Four wheels carry a toy car, and the same four dress a robot's shoulders and calves. That makes 400,000 a year.

Datum: the shoulder at the root of the wheel's post, on the axis; mm.

- The post is 11.6 across and ends 9.3 out. Its shoulder is 15.6 across.
- A toy screw seats on the post's end: a washer face 10.4 across and 0.3 high, then a hexagon 13.5 across flats and 7.7 high. It alone keeps the wheel on, and a 12 mm tool must reach it.
- The wheel turns freely with the screw tight.
- The car's underside hangs 17.5 below the axis and must clear the table by 2.
- Arches and armour leave a circle 42 across.
- A separate disc, 1.3 thick, 37.6 across with a 14.8 hole, will be cemented into the back.
- Pull 67 N, indoor use, no lubricant.

Clearance sets the diameter: 17.5 + 2 mm, with 0.2 for play in the bore, asks for a radius of at least 19.7, and the arches allow 21. I take 20.

The hub is 8.6 mm long. Between the post's shoulder and the underside of the hexagon there are 9.6 mm, so the wheel has 1 mm of end play however tight the screw is. The bore is 12 mm, 0.4 more than the post, yet small enough for the hexagon to overlap it by 0.75 mm at the flats. A 67 N pull bears on about 44 mm², or 1.5 MPa.

A solid wheel 19 mm wide would sink and cool slowly. This one is an ABS shell with a 1.7 mm tread, moulded along its axis and open at the back, with a step for the disc. A well 17.2 mm across gives the screw head and the tool room.

Fourteen grooves, 0.6 mm deep, cross the tread. They widen towards the outer face, so the wheel leaves the mould without side cores.

The part in build123d (millimetres):

```python
"""Wheel. A hollow tyre with cross grooves; the screw's head in its well keeps it on the post.

z = 0 is the wheel's inner face, which floats 0 to 1 mm out from the post's shoulder; z points outward."""

import math
from build123d import *

PLAN = Plane.XY
WALL, COVER, RIB = 1.5, 1.3, 1.2  # COVER: thickness of the disc in the back, and depth of its step
WHEEL_R, WHEEL_W, TREADS, WHEEL_DISH, WHEEL_WELL_R = 20, 19, 14, (12.6, 16.6), 8.8
WHEEL_BORE = 12
WHEEL_HUB = 8.6
TYRE_WALL = 1.7


def oblong(u0, u1, v0, v1):
    return [(u0, v0), (u1, v0), (u1, v1), (u0, v1)]


def inset(points, by):
    """The outline with its edges moved inward, all alike or edge by edge."""
    edges = list(zip(points, points[1:] + points[:1]))
    turn = math.copysign(1, sum(p[0] * q[1] - q[0] * p[1] for p, q in edges))
    lines = []
    for (p, q), d in zip(edges, by if isinstance(by, tuple) else [by] * len(edges)):
        a, b = turn * (p[1] - q[1]) / math.dist(p, q), turn * (q[0] - p[0]) / math.dist(p, q)
        lines.append((a, b, a * p[0] + b * p[1] + d))
    return [((c * e - b * f) / (a * e - b * d), (a * f - c * d) / (a * e - b * d)) for (a, b, c), (d, e, f) in zip(lines[-1:] + lines, lines)]


def tiers(plane, rows):
    """A flat-faced loft through (height, outline) rows."""
    rings = [[plane.from_local_coords((u, v, h)) for u, v in points] for h, points in rows]
    walls = [[a[k - 1], a[k], b[k], b[k - 1]] for a, b in zip(rings, rings[1:]) for k in range(len(a))]
    return Solid(Shell([Face(Wire.make_polygon(corners)) for corners in (rings[0], *walls, rings[-1])])).fix()


def prism(plane, points, start, end, draft=0.0):
    return tiers(plane, [(start, points), (end, inset(points, abs(end - start) * draft))])


def turned(plane, at, profile, bows=()):
    """A (radius, height) profile revolved about the plane's normal through at; the points numbered in bows lie on arcs."""
    axis = Axis(plane.from_local_coords(at), plane.z_dir)
    with BuildPart() as body:
        with BuildSketch(Plane(axis.position, x_dir=plane.y_dir, z_dir=plane.x_dir)):
            with BuildLine():
                for k, point in enumerate(profile):
                    if k in bows:
                        ThreePointArc(profile[k - 1], point, profile[k + 1])
                    elif k - 1 not in bows:
                        Line(profile[k - 1], point)
            make_face()
        revolve(axis=axis)
    return body.part


def joined(first, *others, less=(), within=()):
    with BuildPart() as body:
        add(first)
        for other in others:
            add(other)
        for other in within:
            add(other, mode=Mode.INTERSECT)
        for other in less:
            add(other, mode=Mode.SUBTRACT)
    return body.part


def tyre(less=0.0):
    r, w = WHEEL_R - less, WHEEL_W - less
    return turned(PLAN, (0, 0), [(0, 0), (r, 0), (r - 0.4, 8), (r - 1.7, w - 2.4), (r - 2.4, w - 0.9), (r - 4, w), (0, w)], [2, 4])


(dish_r, dish_z), hub = WHEEL_DISH, WHEEL_BORE / 2
groove = prism(PLAN, oblong(dish_r + 1.2, 25, -0.5, 0.5), -1, 25, -0.012)
with BuildPart() as wheel:
    add(tyre())
    add(joined([Rot(0, 0, 360 * (k + 0.5) / TREADS) * groove for k in range(TREADS)], less=[tyre(0.6).moved(Pos(0, 0, -0.01))]), mode=Mode.SUBTRACT)
    add(turned(PLAN, (0, 0), [(0, -1), (hub + 0.1, -1), (hub, WHEEL_HUB), (WHEEL_WELL_R - 0.2, WHEEL_HUB), (WHEEL_WELL_R, dish_z + 0.8),
                              (WHEEL_WELL_R + 1.2, dish_z + 0.8), (WHEEL_WELL_R + 1.6, dish_z),
                              (dish_r - 0.6, dish_z), (dish_r + 0.4, WHEEL_W + 1), (0, WHEEL_W + 1)]), mode=Mode.SUBTRACT)
    inner, well = WHEEL_R - TYRE_WALL, WHEEL_WELL_R + RIB
    add(turned(PLAN, (0, 0), [(hub + RIB, -1), (inner + 0.6, -1), (inner + 0.6, COVER), (inner, COVER), (inner - 0.4, 9), (inner - 1.5, WHEEL_W - 3.2),
                              (inner - 2.8, WHEEL_W - TYRE_WALL), (dish_r + 1.6, WHEEL_W - TYRE_WALL),
                              (dish_r + 0.8, dish_z - WALL), (well + 0.2, dish_z - WALL), (well, WHEEL_HUB - WALL), (hub + RIB + 0.15, WHEEL_HUB - WALL)]),
        mode=Mode.SUBTRACT)

result = wheel.part
```
